This rail runs along the top of a coating machine's welded frame and carries one side of its vacuum chamber. Datum: left end, outer face, underside; x along, y inward, z up, in mm.

Requirements:
- Fill the 1,601 between two corner posts. A 25 square post supports it from below at x = 1,085 to 1,110.
- Finish at z = 51, level with the frame's top; depth 25.
- Take two cross bearers on the inner face, centred at x = 305 and 792, z = 8 to 33, with 1.25 kN each.
- Take a cross rail at x = 974 to 1,025, z = 26 to 51, with 0.5 kN.
- Hold sheet covers by M4 screws from above at (740, 17), (982, 17) and (1,446, 18), and a keeper by an M5 screw in the outer face at x = 1,590, z = 33.
- 25 a year, indoors.

Between the left end and the post below, the rail is a beam of 1,085 mm. The three loads bend it with about 400 N m, nearly the same at x = 740 as under the second bearer.

I stand a 51 x 25 x 3 mm box section in S235 on edge. At the M4 hole at x = 740 its section modulus is about 4,460 mm³, which gives 90 MPa against a yield of 235. Laid flat, it wouldn't match the height asked for.

The cover screws go straight into the walls. Three millimetres hold four turns of M4 and nearly four of M5, enough for sheet covers, and save weld nuts. Each hole passes one wall only, so the underside stays whole.

The tube is sawn to 1,601 mm, drilled and tapped from two sides, welded in and powder coated with the frame, its four threads plugged against the powder.

The part in build123d (millimetres):

```python
"""Near top rail."""

from build123d import *

UP = Rot(0, 0, 0)
CENTRE = [(0, 0)]
CUT = Mode.SUBTRACT


def rectangle(u0, u1, v0, v1):
    return [(u0, v0), (u1, v0), (u1, v1), (u0, v1)]


WIDTH = 1651
RAIL_W, RAIL_H, RAIL_WALL, RAIL_R = 25, 51, 3, 4
FRAME_TOP = 940
LINTEL = FRAME_TOP - RAIL_H
CHAIN_COVER = (774, 5, 224, 77, 188)
MOTOR_COVER = (1480, 8, 150, 84, 221)
CHAIN_COVER_FEET, MOTOR_COVER_FEET, FOOT_W = (12, 12), (10, 64), 18  # left and right, behind the front face
COVER_SCREWS = [(x + dx, y + dy) for (x, y, w, _, _), feet in ((CHAIN_COVER, CHAIN_COVER_FEET), (MOTOR_COVER, MOTOR_COVER_FEET)) for dx, dy in zip((-FOOT_W / 2, w + FOOT_W / 2), feet)]
KEEPER_SCREWS = [(1615, 922)]


def start_plane(axis, a, b):
    """Where a feature from a to b along the axis starts. Its u and v are the two other coordinates, in the order x, y, z."""
    return Plane.XZ.offset(-max(a, b)) if axis == "Y" else {"X": Plane.YZ, "Z": Plane.XY}[axis].offset(min(a, b))


def rod(d, a, b, at=CENTRE, axis="Z", mode=Mode.ADD, place=UP):
    with Locations(*[place * start_plane(axis, a, b).location * Pos(*spot) for spot in at]):
        Cylinder(d / 2, abs(b - a), align=(Align.CENTER, Align.CENTER, Align.MIN), mode=mode)


def bore(d, a, b, at=CENTRE, axis="Z", place=UP):
    rod(d, a, b, at, axis, CUT, place)


def prism(outline, a, b, axis="Z", r=0, mode=Mode.ADD):
    plane = start_plane(axis, a, b)
    with BuildSketch(plane) as section:
        Polygon(*outline, align=None)
        if r:
            fillet(section.vertices(), r)
    extrude(section.sketch, abs(b - a), dir=plane.z_dir, mode=mode)


def frame_tube(w, h, length, axis):
    prism(rectangle(0, w, 0, h), 0, length, axis, r=RAIL_R)
    prism(rectangle(RAIL_WALL, w - RAIL_WALL, RAIL_WALL, h - RAIL_WALL), 0, length, axis, r=RAIL_R - RAIL_WALL, mode=CUT)


with BuildPart() as rail:
    frame_tube(RAIL_W, RAIL_H, WIDTH - 2 * RAIL_W, "X")
    bore(4, RAIL_H - RAIL_WALL, RAIL_H, [(x - RAIL_W, y) for x, y in COVER_SCREWS[:3]])
    bore(5, 0, RAIL_WALL, [(x - RAIL_W, z - LINTEL) for x, z in KEEPER_SCREWS], "Y")

result = rail.part
```
